3,000 of these a year lock a sliding rack at its height: pressed by a finger, the part must free the rack within 3 mm, and released it must hold 100 N along the rack. Measured from the slider's axis at the locking notch, the slider is 9 mm square with a rack on either side, 13.2 mm wide over both, whose web starts 1.5 mm in front and whose teeth point 2 mm back, with notches 3.4 mm long every 10 mm. The housing's front wall lies 6.9 to 8.4 mm in front, with an opening 14.7 mm wide from 2.7 mm below to 14.7 mm above and a guard rim 11 mm in front; the room behind is 17.8 mm wide, where two pairs of ribs flush with the opening's ends, from 6.8 mm to either side out to the room's walls and reaching 6.4 mm behind the axis, take the part's load along the rack, and two springs of 4 mm outside and 3.3 mm inside diameter push forward from 10.4 mm behind, 6.7 mm to either side.

The racks open to the back and the finger comes from the front, so the button has to reach round the slider. I give it two legs, 17 mm over the outside, that end in shelves behind the racks. A lug on each shelf points forward into a notch. Pushing the button in by 2 mm lifts both lugs clear.

Each lug is 3 mm long and 2.2 mm wide. At 50 N a side and a lever of about 1.3 mm, its root bends at about 20 MPa, which acetal carries easily. The flanks are square, so load doesn't push the lugs out.

The cap is 14.4 mm wide and 17 mm long, and stands 0.5 mm proud of the guard. The wider legs form shoulders that keep the button captive behind the front wall. Pegs of 2.8 mm on the shelves centre the springs. The part is injection moulded, with draft both ways from the lugs.

CAD program (CadQuery, mm):

```python
"""Catch button. Straddles the slider; its two lugs lie in the racks from behind, and leave them when it is pressed.

The origin lies on the slider's axis, 78.5 below the locking notch; z runs up the slider and y to the back.
"""

import math

import cadquery as cq

DRAFT, FINE_DRAFT, PLAY = 1, 0.5, 0.2
WALL = 1.5
ROOT_R = 0.5
HOUSING_FRONT = -8.4
SLIDER_W = 9
RACK_W = 13.2
TOOTH_H = 2
BUTTON_W, BUTTON_START, BUTTON_END, BUTTON_FACE, BUTTON_T, BUTTON_EDGE = 14.4, 76, 93, -11.5, 2, 0.6
LEGS_W = 17  # the button's width inside the housing
LUG_AT = 78.5
LUG_L = 3
SHELF_T = 1.4
SPRING_X = 6.7
PEG_D = 2.8
PEG_H = 1.2
SHELF_FRONT = TOOTH_H + 0.3
SHELF_BACK = SHELF_FRONT + SHELF_T


def level(y):
    """A workplane across the button at that y, its own x across and its own y up the slider; it looks to the front."""
    return cq.Workplane("XZ", origin=(0, y, 0))


SPRINGS = [(x, LUG_AT) for x in (-SPRING_X, SPRING_X)]

cap, outer, inner, tip = BUTTON_W / 2, LEGS_W / 2, RACK_W / 2 + 0.3, SLIDER_W / 2 + PLAY
shoulder = HOUSING_FRONT + WALL + 0.3
half = [(cap - BUTTON_EDGE, BUTTON_FACE), (cap, BUTTON_FACE + BUTTON_EDGE), (cap, shoulder), (outer - ROOT_R, shoulder), (outer, shoulder + ROOT_R),
        (outer, SHELF_BACK), (tip, SHELF_BACK), (tip, SHELF_FRONT), (inner, SHELF_FRONT), (inner, shoulder + WALL), (cap - WALL, shoulder + WALL),
        (cap - WALL, BUTTON_FACE + BUTTON_T + ROOT_R), (cap - WALL - ROOT_R, BUTTON_FACE + BUTTON_T)]
section = half + [(-x, y) for x, y in reversed(half)]

upper = (
    cq.Workplane("XY", origin=(0, 0, LUG_AT))
    .polyline(section).close()
    .extrude(BUTTON_END - LUG_AT, taper=FINE_DRAFT)
)

# below the lugs' middle the section narrows downwards, with sharp corners
depth = LUG_AT - BUTTON_START
outline = cq.Wire.makePolygon([cq.Vector(x, y, 0) for x, y in section], close=True)
narrowed = outline.offset2D(-depth * math.tan(math.radians(FINE_DRAFT)), "intersection")[0]
lower = cq.Solid.makeLoft(
    [outline.moved(cq.Location(cq.Vector(0, 0, LUG_AT))), narrowed.moved(cq.Location(cq.Vector(0, 0, BUTTON_START)))],
    True,
)

lugs = (
    level(0)
    .pushPoints([(side * (tip + inner + PLAY) / 2, LUG_AT) for side in (-1, 1)])
    .rect(inner + PLAY - tip, LUG_L)
    .extrude(-SHELF_FRONT - PLAY)
)

peg_l = PEG_H + PLAY
peg = cq.Solid.makeCone(
    PEG_D / 2, PEG_D / 2 - peg_l * math.tan(math.radians(10 * DRAFT)), peg_l,
    cq.Vector(0, 0, 0), cq.Vector(0, 0, -1),
)
pegs = level(SHELF_BACK - PLAY).pushPoints(SPRINGS).eachpoint(lambda loc: peg.moved(loc), True)

result = upper.union(cq.Workplane(obj=lower)).union(lugs).union(pegs)
```
